To thread new wire into a solder feeder, the operator needs both hands while the pressing lever stays open. A small hand-turned cam under the lever's tail shall hold it.

From the cam's pivot (y to the rear, z up):
- Brass pivot bush 5.95 across, 6.2 of its length free for the cam.
- Upright wall 5.5 in front, a stop for both end positions.
- Aluminium lever above: pivot 46.5 in front and 12 up, 10 high, underside at z 7 when shut. The shut lever must not be touched.
- Open, the lever is tilted up by 8 to 9 degrees. It must not go past 9.9.
- The lever then presses down with about 17 N, and the cam must stay by itself.
- One finger works it, from behind. Dry; 300 a year.

Seventeen newtons on a part that slides on brass and aluminium suits acetal: it needs no grease and doesn't score the lever. The whole shape lies in one plane, so it is laser cut from plate planed to 6 mm, within 0.1, which leaves 0.2 mm of play on the bush. Plate as extruded won't do: 6 mm stock comes about 0.2 to 0.7 mm too thick, and the cam would jam. The hole is 6.2 mm.

Hanging, the cam has a radius of 5.5 mm round its pivot, so it clears the shut lever by 1.5 mm, and its front lies against the wall. Swung up, its back, a flat 13.5 mm from the pivot, comes under the tail and holds the lever 8.2 degrees open.

The cam turns 98 degrees, 8 more than a quarter turn, so the flat lies along the tilted lever. The top edge is cut at the same 8 degrees and then rests on the wall. The lever's own force keeps it there.

A handle 7 mm wide reaches 32 mm from the pivot. It hangs down when idle and points to the rear, to the finger, when set.

CAD program (build123d, mm):

```python
"""Release cam. Swung up past centre, its flat lies under the lever's tail and holds the nip open for threading."""

import math
from build123d import *

FEED_Y = 150
FEEDER_L = 56
PIVOT_Y, PIVOT_Z, PIVOT_D, PIVOT_PLAY = FEED_Y - 13, 89, 6, 0.1
LEVER_H = 10
CAM_T, CAM_BASE, CAM_LIFT, CAM_HANDLE, CAM_Z = 6, 5.5, 13.5, (7, 32), 77
CAM_Y = FEED_Y + FEEDER_L / 2 + CAM_BASE
LEFT = (-1, 0, 0)


def rounded(points):
    """A polygon of (u, v) or (u, v, corner radius)."""
    with BuildSketch() as outline:
        Polygon(*[p[:2] for p in points], align=None)
        for u, v, radius in [p for p in points if len(p) > 2]:
            fillet(outline.vertices().sort_by_distance((u, v, 0))[0], radius)
    face = outline.face()
    return face if face.normal_at().Z > 0 else -face


CAM_ARM = (CAM_Y - PIVOT_Y, PIVOT_Z - CAM_Z)
LEVER_HELD = math.degrees(math.asin((CAM_LIFT + LEVER_H / 2) / math.hypot(*CAM_ARM)) - math.atan2(CAM_ARM[1], CAM_ARM[0]))


def cam_face():
    """Its front lies against the feeder's wall when it hangs, and its top when it is swung up."""
    (width, length), tilt = CAM_HANDLE, math.radians(LEVER_HELD)
    front, rear = ((CAM_BASE - y * math.sin(tilt)) / math.cos(tilt) for y in (-CAM_BASE, CAM_LIFT))
    with BuildSketch() as cam:
        add(rounded([(-CAM_BASE, front, CAM_BASE), (-CAM_BASE, -10, 2), (CAM_LIFT - width, -17, 4), (CAM_LIFT - width, -length, 3), (CAM_LIFT, -length, 3), (CAM_LIFT, rear, 1.5)]))
        Circle(PIVOT_D / 2 + PIVOT_PLAY, mode=Mode.SUBTRACT)
    return cam.face()


with BuildPart() as cam:
    extrude(Plane.YZ * cam_face(), CAM_T, dir=LEFT)

result = cam.part
```
